We need the piece that closes the back of a therapy glove between its body and the fingers. Measure from the middle of the cuff, x toward the thumb and y toward the fingertips, in mm. The body is 2 thick and ends in a straight seam at y = 56, from x = -38 to 50. From the ends of that seam it runs on beside the piece, with straight edges to (-39.5, 68) and (58, 69), and is sewn to it there too. The finger backs begin on these lines: index (37.9, 70.2) to (18.2, 73.0), middle (12.0, 82.5) to (-6.7, 81.4), ring (-8.1, 75.7) to (-27.9, 74.0), and part of the little finger's, (-35.4, 70.7) to (-39.3, 70.4). The web between index and middle finger has no other cover and needs one up to y = 110 at least. Actuator strips lie across the piece, so its seams must be flat. It is worn indoors and flexes with the hand. 30,000 a year.

The seams settle most of the outline; what remains is the cloth and the web. I die-cut the panel from 2 mm neoprene. That matches the body's thickness, so the seam at y = 56 makes no step under the actuator strips, and the cloth gives as the hand flexes. The two side edges follow the body's to within 0.7 mm, which the stitches draw closed. The front edge runs from one finger line to the next, so each finger back meets a straight edge. Between index and middle finger a tongue rises to about y = 116, past the 110 asked. It is some 14 mm wide at its end, where the two fingers stand further apart than at their roots, and its two corners are rounded by 2 mm so that no point sticks up between the fingers. The piece stays flat, with no darts or folds, so it is cut in one stroke and sewn flat.

The model, in CadQuery:

```python
"""Back panel."""

import math
import cadquery as cq

NEOPRENE_T = 2
CAP_R = 10.4
BACK_ARC = 130  # degrees of the finger that its back covers
PANEL_EDGE = 56  # the seam between the black body and the blue panel
# root, spread, knuckle
DIGITS = {
    "index": ((22.5, 32), 8, 43),
    "middle": ((4.5, 42), -3.5, 43),
    "ring": ((-14.5, 35), -5, 43),
    "little": ((-42, 32), -5, 41),
}


def sin(degrees):
    return math.sin(math.radians(degrees))


def cos(degrees):
    return math.cos(math.radians(degrees))


def beside(name, x, along):
    """A point on the back of the hand, x from a finger's middle line."""
    (root_x, root_y), spread, _ = DIGITS[name]
    return (root_x + x * cos(spread) + along * sin(spread),
            root_y - x * sin(spread) + along * cos(spread))


def back_start(name):
    _, _, knuckle = DIGITS[name]
    return knuckle - 3


KNUCKLE_SIDE = CAP_R * sin(BACK_ARC / 2) + 0.5
KNUCKLES = [beside("index", KNUCKLE_SIDE, back_start("index")), beside("index", -KNUCKLE_SIDE, back_start("index")),
            (*beside("index", -KNUCKLE_SIDE, 84), 2), (*beside("middle", KNUCKLE_SIDE, 73), 2),  # the web between index and middle finger
            beside("middle", KNUCKLE_SIDE, back_start("middle")), beside("middle", -8.8, back_start("middle")),
            beside("ring", KNUCKLE_SIDE, back_start("ring")), beside("ring", -KNUCKLE_SIDE, back_start("ring")),
            beside("little", KNUCKLE_SIDE, back_start("little"))]
LITTLE_CORNER = beside("little", 6, back_start("little"))
# corners (x, y) or (x, y, radius)
BACK_PANEL = [(-38, PANEL_EDGE), (50, PANEL_EDGE), (56, 67, 1), *KNUCKLES, LITTLE_CORNER]

panel = cq.Workplane("XY").polyline([c[:2] for c in BACK_PANEL]).close().extrude(NEOPRENE_T)
for x, y, radius in (c for c in BACK_PANEL if len(c) == 3):
    panel = panel.edges(cq.selectors.NearestToPointSelector((x, y, NEOPRENE_T / 2))).fillet(radius)

result = panel
```
